On a cargo drone's deck, one piece has to carry the foot of a satellite aerial and also hold down the edges of two deck covers.

- It sits over a metal strap 48 mm wide that stands 6 mm above the level deck.
- The strap has four M3 threads, 28 mm to each side and 16 mm fore and aft of its centre. The screws are 12 mm long.
- A jack with a 13 mm hexagon stands at the centre and stays there when the piece is lifted off.
- The aerial, 27 mm across, rests on top, 16 mm above the deck.
- The covers' edges lie 30 mm fore and aft of the centre. Each pushes up with about 30 N.
- The deck is level to 46 mm on each side.
- Sun, rain, -20 to 45 °C.
- 600 a year.

To hold the covers, the base has to reach past their edges. It is 100 mm long, so each end overlaps a cover by 20 mm. The width of 75 mm stays on the level part of the deck.

It is a hollow box in ASA, which stands sunlight, with 2.4 mm walls. The ends slope in by 14 mm toward the top. An opening that tapers from 48.8 to 48.4 mm straddles the strap.

Four bosses reach down to the strap, so the screws press on solid columns and not on the roof. Their heads lie in pockets 3.2 mm deep. A fifth boss has a 16 mm bore. The jack's hexagon is 15 mm over its corners, so the base lifts off over it and the lead stays undisturbed.

Walls and bores are drafted, and pins in the core half form the holes, so the mould needs no slides.

CAD program (CadQuery, mm):

```python
"""Aerial base. Its ends hold the covers down; it lifts off over the aerial's jack.
X runs to the sides, Y fore and aft from the strap's centre; the deck lies at Z = 130."""

import cadquery as cq

RIDGE = 130
STRAP_W = 48
STRAP_TOP = 136
BASE_W, BASE_L, BASE_TOP = 75, 100, 146
BOTH, HERE = (-1, 1), [(0, 0)]


def cones(spots, z, bottom, top, height):
    """Upright cones standing at height z on each (x, y) spot."""
    cone = cq.Solid.makeCone(bottom, top, height)
    return cq.Workplane("XY", origin=(0, 0, z)).pushPoints(spots).eachpoint(cone)


BASE_SEATS = [(s * 28, t * 16) for s in BOTH for t in BOTH]
BASE_FOOT, BASE_WALL = RIDGE + 0.05, 2.4


def base_body(inset=0.0, past=0.0):
    """The aerial base's outside, or the room in it."""
    rows = ((BASE_FOOT - past, 0, 0), (BASE_FOOT + 6 - inset / 2, 0.15, 0.15), (BASE_TOP - inset, 0.4, 14 - 0.7 * inset))  # height, set back at the sides and at the ends
    sections = [
        cq.Sketch()
        .rect(BASE_W - 2 * (a + inset), BASE_L - 2 * (b + inset))
        .vertices()
        .fillet(4 - inset)
        .moved(cq.Location(cq.Vector(0, 0, z)))
        for z, a, b in rows
    ]
    return cq.Workplane("XY").placeSketch(*sections).loft(ruled=True)


strap = (
    cq.Workplane("YZ")
    .polyline([
        (-STRAP_W / 2 - 0.4, RIDGE),
        (STRAP_W / 2 + 0.4, RIDGE),
        (STRAP_W / 2 + 0.2, STRAP_TOP),
        (-STRAP_W / 2 - 0.2, STRAP_TOP),
    ])
    .close()
    .extrude(BASE_W, both=True)
)

base = base_body().cut(base_body(BASE_WALL, 1)).cut(strap)
for spots, boss, hole in ((BASE_SEATS, 4.8, 1.8), (HERE, 10, 8)):
    base = base.union(cones(spots, STRAP_TOP, boss, boss + 0.2, BASE_TOP - STRAP_TOP - 1))
    base = base.cut(cones(spots, STRAP_TOP, hole + 0.2, hole, BASE_TOP - STRAP_TOP))
base = base.cut(cones(BASE_SEATS, BASE_TOP - 3.2, 3.1, 3.2, 4))

result = base
```
